- Lift-out debris basket of a pool robot. Carries 60 micron cloth, 0.3 thick, on four sides.
- Datum: x from the centre plane, y rearward from the front axle, z from the floor, in mm.
- Hangs in a deck opening at z 210: x ±121, y 54 to 236.
- Motors lie behind a line from (y 128, z 42) to (y 236, z 210).
- Inlet nozzle from below: 172.5 × 29.5 outside, centred at y 84, with a soft foam ring 4 × 4 round it from z 46.5 to 50.5. The ring must stay on the nozzle.
- Check flap: 2 mm rubber, 184 × 53, held by 4 mm screws at x −60, 0, 60 and y 112, lying at z 72.
- Cover: x ±126, y 49 to 241, with four noses at x ±80 that stand out 2.2 at front and rear, tops at z 223. Its underside is at z 214.6, with a 3 mm foam gasket that the frame's rim squeezes to 2.1. It opens by hand.
- Load: 1 kg of debris; 55 N when lifted full by the cover.
- 30,000 a year.

The frame is moulded in PP directly over its four cloth panels. That seals every edge without glue, and the cloth lies flush inside, so dirt rinses off. Walls are 2.3 mm, with 4.5 mm bars across the windows.

The basket fills the deck opening with 1 mm to spare, and a 6 mm rim rests on the deck. The rear wall leans about 33° to clear the motors.

The inlet is a short chimney up to the flap. Its mouth is a 15° cone that squeezes the foam ring from 4 to about 2.8 mm. The cone lets go as soon as the basket rises, so the ring stays behind.

Four loops spring over the cover's noses. A full lift puts 55 / 4 = 14 N on each. Snapping on bends a 2 mm leg by 1.7 mm over 10.5 mm, a strain of 1.5 × 2 × 1.7 / 10.5² = 4.6%. That is a main reason for PP, and repeated opening still has to be tested.

The part in CadQuery (millimetres):

```python
"""Filter frame."""

import math
import cadquery as cq

SIDES = (-1, 1)
FAR = 500  # beyond the robot
DRAFT = 0.6  # degrees, on the catches and the webs of the flap's bosses
PILOT_D = 3.1
BOSS_D = 8.4
DECK_Z = 210
THIN = 2.4
SLOT_L = 26
SLOT_Y = 84
NOZZLE_W = 168
NOZZLE_SEAL_Z = 46.5
NOZZLE_SEAL = (4, 4)
SEAT_CONE = 15
BASKET_TOP = [(120, 55, 12), (120, 235, 12)]
BASKET_FOOT = [(106, 58, 12), (106, 124, 12)]
BASKET_Z, BASKET_WALL, BASKET_RIM, BASKET_RIM_Z = 42, 2.3, 6, DECK_Z + 2.5
CHIMNEY_Z, FLAP_SCREW_Y, FLAP_SCREWS = 72, 112, (-60, 0, 60)
MESH_Z = (48, 204)
MESH_T = 0.3
MESH_LAP = 4
FOAM_LEFT = 0.7  # both foam seals are squeezed by 30%
CATCH_X, CATCH_Z, CATCH_TOP = 80, 223, 232
CATCH_W, CATCH_LEG, CATCH_T, CATCH_GAP = 26, 5, 1.8, 0.4


def slope(angle):
    return math.tan(math.radians(angle))


def oblong(width, length, radius, y, z):
    """A rounded rectangle, centred on x = 0, at height z."""
    return cq.Sketch().rect(width, length).vertices().fillet(radius).moved(cq.Location((0, y, z)))


def grown(corners, amount):
    """An outline offset outward."""
    amount *= math.copysign(1, sum(a[0] * b[1] - a[1] * b[0] for a, b in zip(corners, [*corners[1:], corners[0]])))
    points = [cq.Vector(*c) for c in corners]
    out = []
    for k, p in enumerate(points):
        before = (p - points[k - 1]).normalized()
        after = (points[(k + 1) % len(points)] - p).normalized()
        q = p + (before + after).cross(cq.Vector(0, 0, 1)) * (amount / (1 + before.dot(after)))
        out.append((q.x, q.y))
    return out


def peg(x, d, start, end, draft=1.0):
    """A round boss or hole at a flap screw, of diameter d at start; draft narrows it toward the end."""
    length = abs(end - start)
    return cq.Solid.makeCone(d / 2, d / 2 - length * slope(draft), length,
                             cq.Vector(x, FLAP_SCREW_Y, start), cq.Vector(0, 0, math.copysign(1, end - start)))


def basket(depth=0.0):
    """The filter basket's outside, or what lies deeper than depth in it."""
    lean = (BASKET_TOP[1][1] - BASKET_FOOT[1][1]) / (DECK_Z - BASKET_Z)
    sections = []
    for z in (BASKET_Z + depth, BASKET_RIM_Z):
        t = (z - BASKET_Z) / (DECK_Z - BASKET_Z)
        (x, front, r), (_, rear, _) = ([a + (b - a) * t for a, b in zip(foot, top)] for foot, top in zip(BASKET_FOOT, BASKET_TOP))
        front += depth
        rear -= depth * math.hypot(1, lean)
        sections.append(oblong(2 * (x - depth), rear - front, r - depth, (front + rear) / 2, z))
    return cq.Workplane().placeSketch(*sections).loft(ruled=True)


def basket_wall(name):
    """The plane of one wall's outside, with its normal inward, and its mesh's outline on it."""
    (x0, f0, r), (_, b0, _) = BASKET_FOOT
    (x1, f1, _), (_, b1, _) = BASKET_TOP
    r -= 0.5
    foot, top = {
        "front": ([(r - x0, f0), (x0 - r, f0)], [(r - x1, f1), (x1 - r, f1)]),
        "rear": ([(x0 - r, b0), (r - x0, b0)], [(x1 - r, b1), (r - x1, b1)]),
        "right": ([(x0, f0 + r), (x0, b0 - r - 1)], [(x1, f1 + r), (x1, b1 - r - 1)]),
    }[name]

    def rise(k, z):
        low, high = cq.Vector(*foot[k], BASKET_Z), cq.Vector(*top[k], DECK_Z)
        return low + (high - low) * ((z - BASKET_Z) / (DECK_Z - BASKET_Z))

    corners = [rise(0, MESH_Z[0]), rise(1, MESH_Z[0]), rise(1, MESH_Z[1]), rise(0, MESH_Z[1])]
    along = (corners[1] - corners[0]).normalized()
    plane = cq.Plane(corners[0], along, (corners[3] - corners[0]).cross(along))
    return plane, grown([plane.toLocalCoords(c).toTuple()[:2] for c in corners], -1.5)


def basket_windows(name):
    """The openings of one wall, drawn square out of the mould's side."""
    plane, corners = basket_wall(name)
    seen = [plane.toWorldCoords((u, v, BASKET_WALL / 2)) for u, v in grown(corners, -MESH_LAP)]
    start, end = {"front": (-75, 0), "rear": (-100, -300), "right": (90, 200)}[name]
    if name == "right":
        side, across, bars = "YZ", "|X", [112]
        points = [(p.y, p.z) for p in seen]
    else:
        side, across, bars = "XZ", "|Y", [-52, 0, 52]
        points = [(p.x, p.z) for p in seen]
    return (
        cq.Workplane(side).workplane(offset=start)
        .polyline(points).close().extrude(end - start)
        .edges(across).fillet(4)
        .cut(cq.Workplane(side).pushPoints([(u, 0) for u in bars]).rect(4.5, FAR).extrude(FAR, both=True))
        .cut(cq.Workplane(side).center(0, 128).rect(FAR, 4.5).extrude(FAR, both=True))
    )


def chimney(depth=0.0):
    """The inlet's bore, grown by depth. Its conical mouth finds the nozzle, squeezes the seal and lets go of it again."""
    seat, middle, throat = FOAM_LEFT * NOZZLE_SEAL[0] + depth, NOZZLE_SEAL_Z + NOZZLE_SEAL[1] / 2, NOZZLE_SEAL_Z + NOZZLE_SEAL[1] + 1
    mouth, neck = ((middle - z) * slope(SEAT_CONE) for z in (BASKET_Z, throat))
    sections = []
    for z, more in ((BASKET_Z, mouth), (throat, neck), (CHIMNEY_Z, neck - 0.3)):
        out = seat + more
        sections.append(oblong(NOZZLE_W + 2 * THIN - 0.3 + 2 * out, SLOT_L + 2 * THIN - 1.3 + 2 * out, 6 + THIN + out, SLOT_Y, z))
    return cq.Workplane().placeSketch(*sections).loft(ruled=True)


def mesh_panel(name):
    """One wall's mesh, which lies flush in its inner face."""
    plane, corners = basket_wall(name)
    return (
        cq.Workplane(plane).workplane(offset=BASKET_WALL - MESH_T)
        .polyline(corners).close().extrude(MESH_T)
        .edges(cq.selectors.ParallelDirSelector(plane.zDir)).fillet(2.5)
    )


# the basket and its rim
(rim_x, rim_front, rim_r), (_, rim_rear, _) = BASKET_TOP
rim = (
    cq.Workplane(origin=(0, (rim_front + rim_rear) / 2, DECK_Z))
    .rect(2 * (rim_x + BASKET_RIM), rim_rear - rim_front + 2 * BASKET_RIM)
    .extrude(BASKET_RIM_Z - DECK_Z)
    .edges("|Z").fillet(rim_r + BASKET_RIM)
)
frame = basket().union(rim).cut(basket(BASKET_WALL))

right = basket_windows("right")
for windows in (basket_windows("front"), basket_windows("rear"), right, right.mirror("YZ")):
    frame = frame.cut(windows)

# the catches
near, far = CATCH_GAP, CATCH_GAP + CATCH_T
loop = [(-1, DECK_Z), (far + 0.25, DECK_Z), (far, CATCH_TOP), (far - 0.8, CATCH_TOP), (near + 0.2, CATCH_TOP - 3), (near, BASKET_RIM_Z), (-1, BASKET_RIM_Z)]
catch = (
    cq.Workplane("YZ").polyline(loop).close().extrude(CATCH_W, both=True)
    .intersect(cq.Workplane(origin=(0, 0, DECK_Z)).rect(CATCH_W, 50).extrude(CATCH_TOP - DECK_Z, taper=DRAFT))
    .cut(cq.Workplane(origin=(0, 0, DECK_Z - 1)).rect(CATCH_W - 2 * CATCH_LEG, 50).extrude(CATCH_Z - DECK_Z + 1, taper=DRAFT))
)
for s in SIDES:
    frame = frame.union(catch.rotate((0, 0, 0), (0, 0, 1), 180).translate((s * CATCH_X, rim_front - BASKET_RIM, 0)))
    frame = frame.union(catch.translate((s * CATCH_X, rim_rear + BASKET_RIM, 0)))

# the chimney and the flap's bosses with their webs
frame = frame.union(chimney(BASKET_WALL))
for x in FLAP_SCREWS:
    web = (
        cq.Workplane(origin=(x, FLAP_SCREW_Y - 6, BASKET_Z + 1))
        .rect(1.8, 9).extrude(CHIMNEY_Z - BASKET_Z - 1, taper=DRAFT)
    )
    frame = frame.union(peg(x, BOSS_D, CHIMNEY_Z, BASKET_Z + 1, -1)).union(web)

frame = frame.cut(chimney())
for x in FLAP_SCREWS:
    # The flap's bosses are hollowed from below.
    frame = frame.cut(peg(x, 5.2, BASKET_Z, CHIMNEY_Z - 12))
    # The hole for a thread-forming screw.
    frame = frame.cut(peg(x, PILOT_D + 0.1, CHIMNEY_Z, CHIMNEY_Z - 10, 0.5))

# The front, rear, right and left panels.
side_mesh = mesh_panel("right")
for mesh in (mesh_panel("front"), mesh_panel("rear"), side_mesh, side_mesh.mirror("YZ")):
    frame = frame.cut(mesh)

result = frame
```
